- Holds the end of a flexible conduit beside a robot's tool changer, so that hoses and plugs below it are not pulled.
- Datum: the first of three M8 threads in the changer's flat, upright side. Seen from inside the changer, the others lie 60 mm to the right of it, and 50 mm right and 43 mm down.
- The conduit's clamp is centred 30 mm left and 196 mm down, against the same plane as the changer's side. It is 78 mm wide and 30 mm high.
- The clamp's two M6 screws are 62 mm apart, side by side, and reach 6 mm past its back.
- The changer's lower half comes off with the tool. Its side is flush with the threaded one, from 65 to 83 mm below the datum and from 23 to 87 mm to the right of it.
- Allow a pull of 100 N in any direction as the wrist turns.
- Dusty air, constant movement.
- 40 per year.

The changer's side and the back of the clamp lie in one plane, so a flat plate joins them without a bend. I laser-cut it from 8 mm S235.

The side of the changer's lower half lies in that plane too. A plate that slanted straight from the screws to the clamp would lie against it with no gap, and would scrape or catch there at a tool change. So the plate is cut away there: the foot's right edge, 13 mm right of the datum, runs straight up to 60 mm below the datum and only there turns right, with a 10 mm radius in the corner. That leaves at least 8 mm beside the lower half and 5 mm above it, and the clamp stays in its plane. The plate is 53 mm wide at its narrowest, 136 mm above the clamp's centre, where 100 N pulling square to it gives about 24 MPa, which is little for S235.

The thickness comes from the clamp's screws. They reach 6 mm in, so 8 mm gives them full thread without poking out, and no nuts are needed behind. It also makes the plate stiff: 100 N pulling square to it, 153 mm below the lowest M8 screw, gives about 14 MPa across that screw's hole.

The outline follows the three M8 holes at the top, then passes to the left of the lower half, down to an 86 mm wide foot for the clamp. The inner corner has a 10 mm radius and the outer ones at least 8 mm, so no sharp corner meets the conduit as it swings. The cut edges themselves come sharp from the laser and would chafe it, so they get a 1 mm chamfer all round, on both faces, before painting. The three M8 holes are plain 9 mm clearance holes and the two M6 holes are tapped. The plate is then painted.

CAD program (build123d, mm):

```python
"""Conduit bracket.

The datum, the first M8 hole, is at x = -165, y = 42, z = -49 on the face toward the changer. Seen from inside the changer, x points right and z up; y points away from it.
"""

from typing import NamedTuple
from build123d import *

Y = Vector(0, 1, 0)
Z = Vector(0, 0, 1)
ADD, CUT = Mode.ADD, Mode.SUBTRACT
STOCK = 3  # left on a casting wherever it is machined
LEAD = 0.5  # lead-in chamfer of seats and shaft ends
PITCH = {3: 0.5, 4: 0.7, 5: 0.8, 6: 1, 8: 1.25, 10: 1.5, 12: 1.75, 16: 2, 20: 2.5, 24: 3, 30: 2}
CLEARANCE = {3: 3.4, 4: 4.5, 5: 5.5, 6: 6.6, 8: 9, 10: 11, 12: 13.5, 16: 17.5, 20: 22, 24: 25}
HEAD = {3: 5.5, 4: 7, 5: 8.5, 6: 10, 8: 13, 10: 16, 12: 18, 16: 24, 20: 30, 24: 44}


def spot(frame, *point):
    """A point of a frame, seen from outside it."""
    return (frame * Pos(Vector(*point))).position


def aim(frame, *way):
    return (spot(frame, *way) - frame.position).normalized()


def spots(plane, points):
    return [plane.from_local_coords((u, v, 0)) for u, v in points]


def grid(plane, du, dv, nu=2, nv=2):
    return spots(plane, [((i - (nu - 1) / 2) * du, (j - (nv - 1) / 2) * dv) for j in range(nv) for i in range(nu)])


class Holes(NamedTuple):
    """Like holes that open toward out. kind: through, flat, ream, tap or tap through."""
    points: list
    out: Vector
    d: float
    depth: float
    kind: str = "through"


class Seat(NamedTuple):
    """A round recess below a plane. core: the hole that is there before; island: a spigot left standing."""
    plane: Plane
    d: float
    depth: float
    core: float = 0
    island: float = 0
    lead: float = LEAD


class Pad(NamedTuple):
    """An oblong with round corners, milled down to a plane."""
    plane: Plane
    length: float
    width: float
    height: float = STOCK
    corner: float = 11


class Screws(NamedTuple):
    """A screwed joint: points on the face where two pieces meet, and the way to the heads. Screws are class 12.9, set with thread locker."""
    points: list
    way: Vector
    m: int
    grip: float
    length: int
    sink: float = 0

    def at(self, frame):
        frame = frame.location if isinstance(frame, Plane) else frame
        return self._replace(points=[spot(frame, p) for p in self.points], way=aim(frame, self.way))

    def seats(self, above=0):
        return [p + self.way * (self.grip + above) for p in self.points]

    def clear(self):
        sunk = [Holes(self.seats(self.sink), self.way, HEAD[self.m] + 2, self.sink, "flat")] if self.sink else []
        return [*sunk, Holes(self.seats(), self.way, CLEARANCE[self.m], self.grip)]

    def tapped(self, through=0):
        return [Holes(self.points, self.way, self.m, through or self.length - self.grip + 2 * PITCH[self.m], "tap through" if through else "tap")]


MODULE_W = 84
HOLDER_T, HOLDER_SIDE = 8, [(-182, -35, 8), (-88, -35, 8), (-88, -109, 20), (-152, -109, 10), (-152, -265, 8), (-238, -265, 8), (-238, -215, 40)]  # holds the conduit's end, clear of the changer's lower half
HOLDER_SCREWS = Screws([Vector(x, MODULE_W / 2, z) for x, z in ((-165, -49), (-105, -49), (-115, -92))], Y, 8, HOLDER_T, 25)
BIG_CLAMP, CONDUIT_CLAMP, MID_CLAMP, SMALL_CLAMP, THIN_CLAMP, LEAD_CLAMP, FINE_CLAMP = 56, 48, 29, 16, 12, 10, 5
CLAMP_RISE = {BIG_CLAMP: 36, CONDUIT_CLAMP: 32, MID_CLAMP: 26, SMALL_CLAMP: 18, THIN_CLAMP: 14, LEAD_CLAMP: 14, FINE_CLAMP: 14}
CLAMP_PITCH = {BIG_CLAMP: 70, CONDUIT_CLAMP: 62, MID_CLAMP: 45, SMALL_CLAMP: 33, THIN_CLAMP: 28, LEAD_CLAMP: 24, FINE_CLAMP: 19}
CLAMP_SCREWS = {d: Screws(grid(Plane.XY, 0, CLAMP_PITCH[d], 1, 2), Z, 6, 10, 16, 2 * h - 10) for d, h in CLAMP_RISE.items()}
TOOL_CLAMP = Plane((-195, MODULE_W / 2, -245), Z, -Y)


def outline(corners):
    """A face through corners (u, v) or (u, v, radius)."""
    turning = sum(a[0] * b[1] - a[1] * b[0] for a, b in zip(corners, [*corners[1:], corners[0]]))
    with BuildSketch() as sketch:
        Polygon(*[c[:2] for c in (corners if turning > 0 else corners[::-1])], align=None)
        for u, v, r in (c for c in corners if len(c) > 2 and c[2]):
            fillet(sketch.vertices().sort_by_distance((u, v, 0))[0], r)
    return sketch.face()


def oblong(length, width, r=0, u=0, v=0):
    return [(u + i * length / 2, v + j * width / 2, r) for i, j in ((-1, -1), (1, -1), (1, 1), (-1, 1))]


def prism(plane, corners, z0, z1, mode=ADD, edge=0):
    """An extruded outline; edge rounds its far rim."""
    solid = extrude(plane.offset(z0) * outline(corners), z1 - z0, dir=plane.z_dir, mode=Mode.PRIVATE).solid()
    far = Axis(plane.origin, plane.z_dir * (z1 - z0))
    add(solid.fillet(edge, solid.faces().sort_by(far)[-1].edges()) if edge else solid, mode=mode)


def slab(corners, y0, y1, mode=ADD, edge=0):
    """An outline in x and z, extruded along y."""
    prism(Plane.XZ, corners, -y0, -y1, mode, edge)


def cutter(plane, d, depth):
    return Solid.make_cylinder(d / 2, depth + 0.5, plane.offset(-depth))


def chips(c):
    """The solids that a hole pattern, seat, pad or groove takes away."""
    if isinstance(c, Holes):
        mouths = [Plane(p, z_dir=c.out) for p in c.points]
        if c.kind != "tap":
            return [cutter(mouth, c.d, c.depth + 0.5 * ("through" in c.kind)) for mouth in mouths]
        hole = cutter(Plane.XY, c.d, c.depth).fuse(cutter(Plane.XY, c.d - PITCH[c.d], c.depth + 2 * PITCH[c.d]))  # the core hole goes deeper
        return [mouth * hole for mouth in mouths]
    if isinstance(c, Seat):
        rim = [(c.d, -c.lead), (c.d + 2 * c.lead + 1, 0.5)] if c.lead else [(c.d, 0.5)]
        middle = [(c.island - 2 * LEAD - 1, 0.5), (c.island, -LEAD)] if c.island else [(0, 0.5)]
        half = Plane.XZ * outline([(d / 2, z) for d, z in [(c.island, -c.depth), (c.d, -c.depth), *rim, *middle]])
        return [c.plane * Solid.revolve(half, 360, Axis.Z)]
    if isinstance(c, Pad):
        return [c.plane * Solid.extrude(outline(oblong(c.length, c.width, min(c.corner, c.width / 2 - 0.01))), Z * (c.height + 0.5))]
    return [c.plane * Solid.revolve(Plane.XZ * outline([(c.root / 2, -c.width), (c.d / 2, -c.width), (c.d / 2, 0), (c.root / 2, 0)]), 360, Axis.Z)]


def machine(cuts):
    if cuts:
        add([solid for c in cuts for solid in chips(c)], mode=CUT)


CONDUIT_BRACKET_CUTS = CLAMP_SCREWS[CONDUIT_CLAMP].at(TOOL_CLAMP).tapped(HOLDER_T)

with BuildPart() as part:
    slab(HOLDER_SIDE, MODULE_W / 2, MODULE_W / 2 + HOLDER_T)
    sides = part.faces().sort_by(Axis.Y)
    chamfer([*sides[0].edges(), *sides[-1].edges()], 1)  # the laser leaves these edges sharp, and the conduit swings past them
    machine([*HOLDER_SCREWS.clear(), *CONDUIT_BRACKET_CUTS])

result = part.part
```
